A belt drive and a loop of cable stand open at the back of a welding robot's elbow. Design the cover that closes them in.

- Datum: driven shaft's axis on the housing's rear face; x runs to the motor's axis at 66.8 mm.
- The face's outline is drawn taut round a 72 mm radius at the shaft and a 54 mm radius at the motor.
- Threads in the face: M5, 12.6 mm deep, at (-44, ±44), (22, ±58) and (111, 0).
- A rubber gasket, 0.8 mm thick when fitted, lies between.
- The motor's plate, 4 mm thick, lies on the face inside the cover. At the end of its slide it reaches x = 100.3, and its outer corners 48.5 mm from the motor's axis.
- Pulleys reach 29 mm behind the face. The cables loop back to 64 mm, between x = 6 and x = -54, and must not rub.
- Hot spatter and knocks from outside; no working load.
- 300 a year.

Spatter and knocks call for metal, and a deep rounded shell at 300 a year suits a sand casting. I use A356 with a 4 mm wall, cast with the rim up, then faced, drilled and painted.

The outline follows the housing's face, so the rim lies on the gasket all round. The shell is 88 mm deep, 84 mm inside, which with the gasket leaves 20.8 mm behind the cable loop. The wall and the foot at (111, 0) clear the motor's plate by 1.4 mm. A 36 mm radius rounds the far edge, and the sides have 1.5° of draft.

The screws lie inside the outline, so long bosses would otherwise fill the shell. Instead an open flute runs down the outside to each screw. It ends on a solid foot, machined 13.2 mm above the rim, where an M5x25 head sits and a straight key reaches it.

The model, in FreeCAD:

```python
"""Elbow cap. Its rim is z = 0, the gasket's 0.8 mm behind the housing's face, and z runs to the rear."""

import FreeCAD as App
import Part
from FreeCAD import Vector
from math import acos, atan2, cos, hypot, radians, sin, tan

DRAFT = 1.5
GASKET = 0.8
STOCK = 3  # on the machined faces of castings
M5_CLEARANCE, M5_COUNTERBORE = 5.5, 10
J4_CENTRES = 66.8
BARREL_R = 72
BULGE_R = 54
CAP_DEEP, CAP_EDGE, CAP_FLUTE, COVER_WALL = 88, 36, 7.5, 4


def wrap(circles, z):
    """A wire drawn taut, anticlockwise, round two circles (x, y, radius) at height z."""
    runs = []
    for (ax, ay, ar), (bx, by, br) in zip(circles, circles[1:] + circles[:1]):
        along = atan2(by - ay, bx - ax)
        angle = along - acos((ar - br) / hypot(bx - ax, by - ay))
        out = Vector(cos(angle), sin(angle), 0)
        tip = Vector(bx + br * cos(along), by + br * sin(along), z)
        runs.append((Vector(ax, ay, z) + out * ar, Vector(bx, by, z) + out * br, tip))
    edges = []
    for (start, end, tip), (following, _, _) in zip(runs, runs[1:] + runs[:1]):
        edges.append(Part.LineSegment(start, end).toShape())
        edges.append(Part.Arc(end, tip, following).toShape())
    return Part.Wire(edges)


def smaller(circles, by):
    return [(x, y, r - by) for x, y, r in circles]


def pad(circles, start, end):
    """A solid round the circles from height start to height end, with draft."""
    by = abs(end - start) * tan(radians(DRAFT))
    return Part.makeLoft([wrap(circles, start), wrap(smaller(circles, by), end)], True, True)


CAP_SPOTS = [(-44, -44), (-44, 44), (22, -58), (22, 58), (111, 0)]
CAP_GRIP = 14
BARREL = [(0, 0, BARREL_R), (J4_CENTRES, 0, BULGE_R)]  # the bulge holds the J4 motor


def cap_dome(wall=0):
    """The cap's outside, with a flute for each screw, or a wall further in its inside."""
    top = CAP_DEEP - wall
    dome = pad(smaller(BARREL, wall), 0, top)
    dome = dome.makeFillet(CAP_EDGE - wall, [e for e in dome.Edges if e.CenterOfMass.z > top - 0.01])
    for x, y in CAP_SPOTS:
        flute = [(x, y, CAP_FLUTE + wall), (1.4 * x, 1.4 * y, CAP_FLUTE + wall)]
        dome = dome.cut(pad(flute, CAP_DEEP, 0 if wall else CAP_GRIP + 1))
    return dome


cap = cap_dome().cut(cap_dome(COVER_WALL))

grip = CAP_GRIP - GASKET
for x, y in CAP_SPOTS:
    hole = Part.makeCylinder(M5_CLEARANCE / 2, grip + 1, Vector(x, y, 0))
    counterbore = Part.makeCylinder(M5_COUNTERBORE / 2, STOCK, Vector(x, y, grip))
    cap = cap.cut(hole).cut(counterbore)

result = cap.removeSplitter()
Part.show(result)
```
